Two batteries hang under the deck of a small underwater vehicle and slide out forward for replacement. When crews haul the vehicle up by its stern, nose down, something must keep them from sliding out.

Datum: the front face of the chassis plate that this part lies against, and the ballast tank's axis.

- Each battery is 28 mm wide, 35 mm high and weighs 275 g. It starts 3 mm behind the datum face, 29 to 57 mm to the side, from 9 mm below the axis to 26 mm above. A hook-and-loop strap ties it to the deck and is slackened to let it slide.
- Hauling pushes each one forward with up to 7.3 N.
- Two M4 screws already pass through the plate, 33.5 mm to each side and 17.5 mm below; they may hold this part too.
- The plate's top edge there is 12.5 mm below the axis.
- The hull's opening is 29.5 mm below at the middle, with corners 45 mm out and 23 mm below.
- Removal must free both batteries. Ten a year.

One plate across both batteries uses the two screws that are there anyway, so removing them frees both packs, once their straps are slack, and no fastener is added.

It is 100 mm wide and reaches 5 mm above the tank's axis. That covers 21 mm of each battery's width and 14 mm of its height, enough to stop it. The lower edge follows the hull's opening with 0.8 mm to spare, and the screw holes are 4.5 mm.

Thickness is 3 mm. If a battery pushes at the very top edge, the lever to the rim of the screw's head is 19 mm: 7.3 × 19 / (21 × 3² / 6) = 4.4 MPa. PETG carries that with a wide margin. A flat outline with two holes prints lying down, solid and without supports.

The part in FreeCAD (millimetres):

```python
"""Pack gate, drawn flat: x runs across the vehicle and y up, with the tank's axis at y = 63. The face at z = 3 lies against the chassis plate."""

import math
import FreeCAD as App
import Part
from FreeCAD import Vector

PORT, STARBOARD = -1, 1
SIDES = (PORT, STARBOARD)
CLEAR = {3: 3.4, 4: 4.5, 5: 5.5, 10: 10.5}  # clearance holes by thread
STATION = 50
LINES = [
    (106, 53, 98, 67, 65, 44, 44, 34),
    (118, 57.5, 109.5, 78.5, 70, 47.5, 34.5, 26),
    (128, 61, 119.5, 89.5, 75.5, 50, 30, 22),
    (135.5, 63.5, 127, 97.5, 79.5, 52, 28.5, 20.5),
    (139, 64, 130, 102, 81.5, 53.5, 28, 20),
    (140, 64, 131, 103, 82.5, 54, 28, 20),
    (139.5, 63, 130.5, 102, 83.5, 54, 28.5, 20.5),
    (137.5, 60.5, 128.5, 98.5, 84.5, 54, 30, 21.5),
    (133, 57.5, 125, 93, 85, 53, 32, 24),
    (126.5, 55, 118, 85, 85, 51, 37, 29.5),
    (117, 54, 106.5, 74, 85, 47, 45, 38),
]
BILGE_R = 6
WALL = 10
FRAME_DEPTH = 3
FRAME_INSET = WALL + FRAME_DEPTH
SLIDE = 0.8  # between this part and the hull's opening
FRONT_CRADLE_X = 158
KEEL_Y = 33.5
KEEL_Z = 45.5
GATE_T, GATE_W, GATE_TOP = 3, 100, 68  # the packs are charged in place; with the gate off and the straps slack, they slide out forward


def lines_at(x):
    """The row of LINES at x, on fair curves through the stations."""
    k = min(max(int(x // STATION), 0), len(LINES) - 2)
    t, (b, c) = x / STATION - k, LINES[k : k + 2]
    a = LINES[k - 1] if k else [3 * p - 3 * q + r for p, q, r in zip(*LINES[:3])]
    d = LINES[k + 2] if k + 2 < len(LINES) else [p - 3 * q + 3 * r for p, q, r in zip(*LINES[-3:])]
    return tuple(q + t * (r - p + t * (2 * p - 5 * q + 4 * r - s + t * (3 * (q - r) + s - p))) / 2 for p, q, r, s in zip(a, b, c, d))


def outline(row, inset=0):
    """Lower flanks and arched belly, inset from the skin and closed straight across at the chines."""
    chine, bilge = Vector(row[3], row[4], 0), Vector(row[5], row[6], 0)
    keel = row[7]
    way = (bilge - chine).normalize()
    flank_in = Vector(way.y, -way.x, 0)
    slope = 2 * math.atan2(bilge.y - keel, bilge.x)
    belly_in = Vector(-math.sin(slope), math.cos(slope), 0)
    right = [
        chine + flank_in * inset,
        bilge + (flank_in + belly_in) * (inset / (1 + flank_in.dot(belly_in))),
    ]
    left = [Vector(-p.x, p.y, 0) for p in right]
    belly = Part.Arc(right[1], Vector(0, keel + inset, 0), left[1]).toShape()
    sides = [Part.makeLine(*ends) for ends in ((right[0], right[1]), (left[1], left[0]), (left[0], right[0]))]
    return Part.Face(Part.Wire([sides[0], belly, sides[1], sides[2]]))


KEELS = [(side * KEEL_Y, KEEL_Z) for side in SIDES]

gate = outline(lines_at(FRONT_CRADLE_X), FRAME_INSET + SLIDE).extrude(Vector(0, 0, GATE_T))
bilges = [e for e in gate.Edges if e.BoundBox.ZLength > GATE_T / 2 and e.CenterOfMass.y < GATE_TOP]
gate = gate.makeFillet(BILGE_R, bilges)
gate = gate.common(Part.makeBox(GATE_W, GATE_TOP, GATE_T, Vector(-GATE_W / 2, 0, 0)))
for x, y in KEELS:
    gate = gate.cut(Part.makeCylinder(CLEAR[4] / 2, GATE_T + 2, Vector(x, y, -1)))

result = gate
Part.show(result)
```
